This piston carries a mask aligner's wafer chuck, lifts it ±3 mm and lets it tilt 1° to lie parallel to the mask, then locks it. Taking the chuck's top at mid travel as z = 0, the 10 N chuck has a ball of radius 28 centred there and cut off at -23, a flange underside at -10, and a 4 mm pin at radius 29.5 down to -20; below, a sleeve of 19.99 bore from -62.4 to -33.4 guides the piston on 3 mm balls, and a 4 mm key pin at radius 27.5, opposite the first and reaching -20.4, turns it without play. A tappet with a spring 8 across and 20 long pushes up inside it with at most 26 N and slides in a bush 9 long, bonded into the stem's mouth, on which its 1.5 collar rests, a 4 mm hose brings 14 kPa of air or 80 kPa of vacuum under the ball, a 6 mm feeler pin at -22.4 works the indicator, three fixed 4 mm pins stand round it at radius 37, and 40 are needed a year.

Stem and ball seat must be true to each other, so they are one piece: turned and milled from 440C, hardened, with the stem ground as the balls' inner race and the cone lapped.

A 90° cone meets the ball on a circle of radius 28 / √2 = 19.8, and the seat runs from 17.5 to 23 to either side of it. That circle encloses 1,230 mm²: 8.2 kPa is enough to float the 10 N chuck, and 80 kPa holds it with 98 N. An M5 port leads into the hollow beneath.

The rim is 68 across and stops 0.6 under the chuck's flange. At radius 34 that is 1° of tilt. It passes the three fixed pins with 1 mm to spare.

Both pins run in slots 5 wide. The chuck's pin needs the play to tilt. The key pin's slot is offset by 0.5, and a ball plunger presses the pin onto one flank.

The stem's bore of 9 takes the tappet's bush and spring and leaves a 2.5 wall.

CAD program (CadQuery, mm):

```python
"""Lift piston; z = 0 is the stem's lower end, 62.875 below the chuck's top at mid travel.

Constants named _Z are heights in the machine, where that top lies at 262.375.
"""

from math import radians, sqrt, tan
import cadquery as cq

PITCH = {2: 0.4, 3: 0.5, 4: 0.7, 5: 0.8, 6: 1, 8: 1.25, 10: 1.5, 12: 1.75}
DOWEL_SEAT = {3: 2.98, 4: 3.98, 6: 5.98, 8: 7.98}

LOADING = 2
FLOOR_Z = 137
FLOOR_RIM = 5
TAPPET_COLLAR_T = 1.5
TAPPET_SPRING_L = 20
STEM_BORE = 9
TAPPET_BUSH_L = 9
KEY_R = 27.5
KEY_D = 4
PISTON_Z, STEM_D, SEAT_Z, SEAT_D, BALL_R = 199.5, 14, 233, 68, 28
SEAT_PORT_Z, SEAT_CONE, SEAT_RIM, TILT_GAP = SEAT_Z + 4.5, (17.5, 23), 27, 0.6
KEY_PLUNGER = (12, -KEY_R, SEAT_Z + 4)
FINGER = (0.5 - SEAT_D / 2, 0, SEAT_Z + 7)
FINGER_D = 6
FINGER_SUNK = 9
HOUSING_Z = FLOOR_Z + FLOOR_RIM
HOUSING_H = 124
RIM_GAP = 0.2  # the holder glides over the housing
HOLDER_Z = HOUSING_Z + HOUSING_H + RIM_GAP
MASK_T = 2.3
NEST_DEPTH = 1
MASK_Z = HOLDER_Z + NEST_DEPTH - MASK_T
WAFER_T = 0.525
CHUCK_Z = MASK_Z - WAFER_T - LOADING
CHUCK_T = 10
SLOT_ROOT, SLOT_W = KEY_R - 3, 5
KEY_SLOT_X = (SLOT_W - KEY_D) / 2
RELIEF_R, RELIEF_DEPTH, RELIEF_L = 0.8, 0.3, 2.5  # undercut DIN 509 E, where a ground seat ends


def drill(point, d, depth):
    """A tool for a hole along x from a point in the machine; a negative depth runs towards -x."""
    x, y, z = point
    return cq.Workplane("YZ", origin=(x, y, z - PISTON_Z)).circle(d / 2).extrude(depth)


def tap(point, size, depth):
    """Blind thread towards -x, with the tap drill three pitches deeper."""
    core = drill(point, round(size - PITCH[size], 1), -(depth + 3 * PITCH[size]))
    return drill(point, size, -depth).union(core)


cup, apex, rim = SEAT_Z - PISTON_Z, CHUCK_Z - BALL_R * sqrt(2) - PISTON_Z, CHUCK_Z - CHUCK_T - TILT_GAP - PISTON_Z
stem, (inner, outer) = STEM_D / 2, SEAT_CONE

piston = (
    cq.Workplane("XZ")
    .moveTo(0, 0)
    .lineTo(stem - 0.5, 0)
    .lineTo(stem, 0.5)
    .lineTo(stem, cup - RELIEF_L)
    .lineTo(stem - RELIEF_DEPTH, cup - RELIEF_L + RELIEF_DEPTH / tan(radians(15)))
    .lineTo(stem - RELIEF_DEPTH, cup - RELIEF_R)
    .tangentArcPoint((RELIEF_R, RELIEF_R))
    .lineTo(SEAT_D / 2, cup)
    .lineTo(SEAT_D / 2, rim)
    .lineTo(SEAT_RIM, rim)
    .lineTo(SEAT_RIM, apex + outer + 0.4)
    .tangentArcPoint((-0.4, -0.4))
    .lineTo(outer, apex + outer)
    .lineTo(inner, apex + inner)
    .lineTo(inner, cup + 3 + 0.8)
    .tangentArcPoint((-0.8, -0.8))
    .lineTo(0, cup + 3)
    .close()
    .revolve(360, (0, 0, 0), (0, 1, 0))
)
bore = cq.Workplane("XY").circle(STEM_BORE / 2).extrude(TAPPET_BUSH_L + TAPPET_COLLAR_T + TAPPET_SPRING_L)
piston = piston.cut(bore)

# Slots of the key pin, which a plunger holds against one flank, and, with play to tilt, of the chuck's pin
slots = (
    cq.Workplane("XY", origin=(0, 0, cup))
    .pushPoints([(KEY_SLOT_X, -SLOT_ROOT - 10), (0, SLOT_ROOT + 10)])
    .slot2D(20, SLOT_W, 90)
    .extrude(rim - cup)
)
plunger_pocket = cq.Workplane("XY", origin=(KEY_PLUNGER[0], -SEAT_D, cup)).box(
    SEAT_D - KEY_PLUNGER[0], SEAT_D + 3 - KEY_R, rim - cup, centered=False
)
piston = (
    piston.cut(slots)
    .cut(plunger_pocket)
    .cut(drill(KEY_PLUNGER, 4, KEY_SLOT_X - KEY_PLUNGER[0]))
)

flats = (
    cq.Workplane("XY", origin=(0, 0, cup))
    .pushPoints([(-SEAT_D / 2, 0), (SEAT_D / 2, 0)])
    .rect(1, 20)
    .extrude(rim - cup)
)
port = (SEAT_D / 2 - 0.5, 0, SEAT_PORT_Z)
piston = (
    piston.cut(flats)
    .cut(tap(port, 5, 5))
    .cut(drill(port, 2, -18))
    .cut(drill(FINGER, DOWEL_SEAT[FINGER_D], FINGER_SUNK + 0.6))
)

result = piston
```
